A robot's horizontal arm slides bodily through a fixed carriage and carries 5 kg at its end, up to 653 mm from the middle of the carriage's guide blocks; this piece is the arm's backbone, lying on its side so that gravity acts across its width. Measured from its motor end and its underside, two miniature size 12 rails, 710 mm long and 53 mm apart, start at 65 mm with their feet 12 mm up, and the supports of the ball screw, 74 mm wide with feet 7 mm up, stand at 42 to 64 and 776 to 792 mm. The 220 V motor, 60 mm wide and also 7 mm up, fills the space before the first support and earths the body through it. Plates close both ends, each held by four M3 screws, 44 mm either side of the centre line and 6 and 31 mm up. The guide blocks and carriage reach ±40 mm from the centre line, and from 40 mm up the carriage passes out over both sides; screw thrust peaks at 1,080 N, three flat sensors and their 2 mm leads lie between the rails, and 300 arms are built a year in dry halls.

The arm carries its own weight out with it, so I want a light section that is stiff across its width. An extruded 6063 channel puts metal where it counts: two 6.5 mm walls at the edges of a 96 mm width.

Floor and walls give about 1.4 million mm⁴ in that direction. The payload then bends the arm by 49 × 653³ / (3 × 69,000 × 1.4 × 10⁶), about 0.05 mm.

The walls are 38 mm high, and the body is sawn to 792 mm. Rail seats are milled 12 mm up, each with an inner shoulder that sets its rail straight. The rails' M3 threads are blind, 5.5 mm deep. The walls are milled inside to ±41.5 mm, which leaves the carriage 1.5 mm.

Pockets at both ends take the screw supports, and two 4 mm dowels at the motor end lead the thrust into the floor. Dovetail grooves from the die hold the sensor leads, and shallow milled seats take the sensors. Anodising finishes it, with the joint faces and threads masked: the coating insulates, and bare metal there must bond the body to the earthed motor.

The part in CadQuery (millimetres):

```python
"""Y body. x runs from the outer face of the plate on its motor end, so the body itself starts at x = 10; y runs across it from the centre line, and z up from its underside."""

import cadquery as cq

SIDES = (-1, 1)
PITCH = {2: 0.4, 3: 0.5}
CUTTER_R = 3.2  # inside corners of milled outlines
POCKET_R = 6.5  # inside corners of deep pockets
POCKET_Z = 7
FLOOR_Z = 10
SEAT_Z = 12
SHELF_Z = 13.5
RECESS_DEEP = 3  # the band along the underside
WALL_BEVEL = (6, 4)  # across and down, on top of each wall
GROOVE_W, GROOVE_DEEP = 3, 1.2  # clamp groove in each flank
T_MOUTH, T_LIP, T_WIDE, T_DEEP = 3.4, 1.5, 6, 3.8  # T-slot for DIN 562 M3 nuts
DIE_R = 0.4
SEAT_RELIEF = 3  # free width beside each rail
POCKET_PLAY, POCKET_RUN_OUT = 0.1, 7
WALL_PLAY, WALL_RELIEF_Z = 1.5, 14  # the walls of Z and Y are milled true to the rails, this far from blocks and carriage
BLOCK_W = 74
BLOCK_T = 22
FOOT_SCREW_Y = 31
FOOT_SCREW_X = (6, 16)
TAIL_SCREW_X = 7
THRUST_DOWEL_Y = 27  # two dowels lead the screw's thrust into the body
STACK_END = -16
TONGUE_Z = 17
BUFFER_L = 5
FLAG_AT = 25
FLAG_L = 20
FLAG_T = 3
SENSOR_L, SENSOR_W, SENSOR_H, SENSOR_EYE, SENSOR_SCREWS_X = 20, 8, 4, 6.5, (-4, 1)
SENSOR_Y, SENSOR_GAP, HOME_OFFSET = -10, 1, 70
SENSOR_Z = TONGUE_Z - FLAG_T - SENSOR_GAP - SENSOR_H
SENSOR_PLUG_L = 5
LEAD_CROSSING = 26
LEAD_GROOVES_Y, LEAD_GROOVE = (-2, 2, 6, 10), (1.6, 2.8, 2.5)  # head limit, home, tail limit and brake; mouth, bottom and depth

# profile rail and its ball block
guide_size, guide_pitch, guide_width = 12, 25, 27

length, width, stroke = 810, 96, 565
wall, wall_z = 7, 38
recess, channel = 26, 18  # half widths
groove_z, slot_z = 12.5, 23
head_t, tail_t = 10, 8
plate_screw = (3, 12, 44, (6, 31))  # size, length, half spacing, heights
proud = 0  # of the motor block beyond the head plate
nose = 14  # from the motor face to the stator stack
stack = 22
tail_block_t = 16
rail_y = 26.5
carriage_l = 108  # over its wings
overhang = 18  # of its middle beyond the wings, under the cover at the tail end

body_l = length - head_t - tail_t
block_at = nose + stack - STACK_END - proud
tail_at = length - tail_t - tail_block_t
tail_x = carriage_l / 2 + overhang
middle = (block_at + BLOCK_T + tail_at) / 2
travel = (block_at + BLOCK_T + BUFFER_L + carriage_l / 2, tail_at - BUFFER_L - tail_x)  # from buffer to buffer
limits = tuple((sum(travel) + s * stroke) / 2 for s in SIDES)
rail_l = tail_at - block_at - BLOCK_T - 2
belly = rail_y + guide_width / 2

DOWEL_L = {4: 8}


def tap(part, plane, points, size, depth):
    """Blind threads, with their core holes running on below."""
    return (
        part.copyWorkplane(plane)
        .pushPoints(points).hole(size - PITCH[size], depth + 2.5 * PITCH[size])
        .pushPoints(points).hole(size, depth)
    )


def left_half(half):
    return [(-x, y) for x, y in reversed(half)]


def rectangle(x0, x1, y0, y1, z, height, radius=0):
    """A milling cut from z upwards, with its corners rounded."""
    block = cq.Workplane("XY", origin=(x0, y0, z)).box(x1 - x0, y1 - y0, height, centered=False)
    return block.edges("|Z").fillet(radius) if radius else block


def row(length, pitch, margin):
    """As many evenly spaced places as fit a length, about its middle."""
    count = int((length - 2 * margin) // pitch) + 1
    return [(k - (count - 1) / 2) * pitch for k in range(count)]


def body_outline():
    """The extruded channel: recessed underside, grooved flanks, bevelled walls, a shelf for each rail, and grooves for cables and leads."""
    out, inner = width / 2, width / 2 - wall
    groove = [
        (out, groove_z - GROOVE_W / 2),
        (out - GROOVE_DEEP, groove_z - GROOVE_W / 4),
        (out - GROOVE_DEEP, groove_z + GROOVE_W / 4),
        (out, groove_z + GROOVE_W / 2),
    ]
    lower = [(out, T_MOUTH / 2), (out - T_LIP, T_MOUTH / 2), (out - T_LIP, T_WIDE / 2), (out - T_DEEP, T_WIDE / 2)]
    t_slot = [(y, slot_z - z) for y, z in lower] + [(y, slot_z + z) for y, z in reversed(lower)]
    bevel = [(out, wall_z - WALL_BEVEL[1]), (out - WALL_BEVEL[0], wall_z), (inner, wall_z)]
    half = [
        (recess - RECESS_DEEP, RECESS_DEEP), (recess, 0), (out, 0),
        *groove, *t_slot, *bevel,
        (inner, SHELF_Z), (channel, SHELF_Z), (channel, FLOOR_Z),
    ]
    mouth, bottom, deep = LEAD_GROOVE
    dovetail = [(mouth / 2, FLOOR_Z), (bottom / 2, FLOOR_Z - deep), (-bottom / 2, FLOOR_Z - deep), (-mouth / 2, FLOOR_Z)]
    floor = [(centre + y, z) for centre in reversed(LEAD_GROOVES_Y) for y, z in dovetail]
    return half + floor + left_half(half)


body = (
    cq.Workplane("YZ", origin=(head_t, 0, 0))
    .polyline(body_outline()).close()
    .extrude(body_l)
    .edges("|X").fillet(DIE_R)
)

# the two rail seats; each rail bears on the inner shoulder
for s in SIDES:
    y0, y1 = sorted((s * (rail_y - guide_size / 2), s * (rail_y + guide_size / 2 + SEAT_RELIEF)))
    body = body.cut(rectangle(0, length, y0, y1, SEAT_Z, SHELF_Z))

# pockets for the blocks; they run out of the body's ends
block = (BLOCK_W + POCKET_PLAY) / 2
for x0, x1 in [(-POCKET_R, block_at + BLOCK_T + POCKET_RUN_OUT), (tail_at - POCKET_RUN_OUT, length + POCKET_R)]:
    body = body.cut(rectangle(x0, x1, -block, block, POCKET_Z, SHELF_Z, POCKET_R))

# Head limit, home and tail limit: the flag's edge reaches a limit sensor's eye 1 mm beyond the stroke.
first = limits[0] + FLAG_AT - FLAG_L / 2 - 1 - SENSOR_EYE
sensor_stations = (first, first + HOME_OFFSET, limits[1] + FLAG_AT + FLAG_L / 2 + 1 - SENSOR_EYE)

# Each seat reaches across to the groove of its sensor's lead.
behind, ahead = SENSOR_L / 2 + SENSOR_PLUG_L + LEAD_CROSSING, SENSOR_L / 2 + CUTTER_R
for x, y in zip(sensor_stations, LEAD_GROOVES_Y):
    body = body.cut(rectangle(x - behind, x + ahead, SENSOR_Y - SENSOR_W / 2 - 1, y, SENSOR_Z, SHELF_Z, CUTTER_R))

# wall relief
half = belly + WALL_PLAY
body = body.cut(
    rectangle(
        travel[0] - carriage_l / 2 - POCKET_RUN_OUT, travel[1] + tail_x + POCKET_RUN_OUT,
        -half, half, WALL_RELIEF_Z, wall_z, POCKET_R,
    )
)

# rails
rails = [(middle + x, s * rail_y) for s in SIDES for x in row(rail_l, guide_pitch, 10)]
body = tap(body, cq.Workplane("XY", origin=(0, 0, SEAT_Z)), rails, 3, 5.5)

# bearing blocks, and thrust dowels: blind holes for half of a dowel, which so can't walk out
feet = [block_at + x for x in FOOT_SCREW_X] + [tail_at + TAIL_SCREW_X]
body = (
    body.copyWorkplane(cq.Workplane("XY", origin=(0, 0, POCKET_Z)))
    .pushPoints([(x, s * FOOT_SCREW_Y) for x in feet for s in SIDES]).hole(4, POCKET_Z)
    .pushPoints([(block_at + BLOCK_T / 2, s * THRUST_DOWEL_Y) for s in SIDES]).hole(4, DOWEL_L[4] / 2)
)

# sensors
sensors = [(x + dx, SENSOR_Y) for x in sensor_stations for dx in SENSOR_SCREWS_X]
body = tap(body, cq.Workplane("XY", origin=(0, 0, SENSOR_Z)), sensors, 2, 3.8)

# head plate and tail plate
size, screw_l, plate_y, heights = plate_screw
plate_screws = [(s * plate_y, z) for s in SIDES for z in heights]
head = cq.Workplane(cq.Plane(origin=(head_t, 0, 0), xDir=(0, -1, 0), normal=(-1, 0, 0)))
tail = cq.Workplane("YZ", origin=(length - tail_t, 0, 0))
for end in (head, tail):
    body = tap(body, end, plate_screws, size, screw_l - size / 2)

result = body
```
